Fuel runs into the flat skid tank of a standby generator set through this neck, which joins the filler hose to the tank's lid and sets the level at which filling stops. The lid is 3 mm mild steel with a 60.3 mm hole; measured from its top face, a moulded 60 mm hose comes straight down, ends 22 mm up and has its 12 mm clip centred 42 mm up, while the mouth of the tank's vent lies 12 mm down and a 1.5 mm bleed hole in the vent's side 4.5 mm down, just under the lid. The hose bears no pressure, the tank measures 2,721 x 1,394 mm inside, its fuel can swell by about 19 litres on a hot day, and we build 300 sets a year.

The neck has to be fuel-tight in the lid, hold a hose and leave air for 19 litres of swell. A standard 60.3 x 3 mm tube of S235 fits the hose without machining, so it is only sawn, to 80 mm, and welded in. Its 3 mm wall matches the lid, which makes the weld easy. Such tube may be 0.6 mm over or under size, though, and at 60.9 mm it wouldn't enter the lid's 60.3 mm hole. I'm therefore asking the lid's designer to cut the hole to 61.2 mm. That leaves the largest tube 0.3 mm of play; beside the smallest, 59.7 mm, the gap is at most 1.5 mm, which the weld closes.

The foot stands 12 mm below the lid's top face, level with the vent and 9 mm below the underside. Once fuel covers both mouths, 2.721 x 1.394 m x 9 mm = 34 litres of air stay under the lid. A neck cut flush would let that air out through the filler. As the fuel swells, it pushes the air out through the vent's bleed hole; without that hole the air would stay shut in, and the fuel would climb the neck and the vent instead.

The other 68 mm stand above the lid. The lowest 22 mm stay bare for the weld, and 46 mm enter the hose, so the tube runs 20 mm past the clip's upper edge. With no pressure to push the hose off, the end needs no bead.

CAD program (OpenSCAD, mm):

```openscad
// Tank neck. z = 0 is its foot, 12 mm below the lid's top face; z points up.

$fn = 192;

NECK_D = 60.3;

d = NECK_D;
wall = 3;
length = 80;

eps = 0.01;


module sleeve(outer, inner, span) {
    translate([0, 0, span[0]])
        difference() {
            cylinder(d = outer, h = span[1] - span[0]);
            translate([0, 0, -eps])
                cylinder(d = inner, h = span[1] - span[0] + 2 * eps);
        }
}


sleeve(d, d - 2 * wall, [0, length]);
```
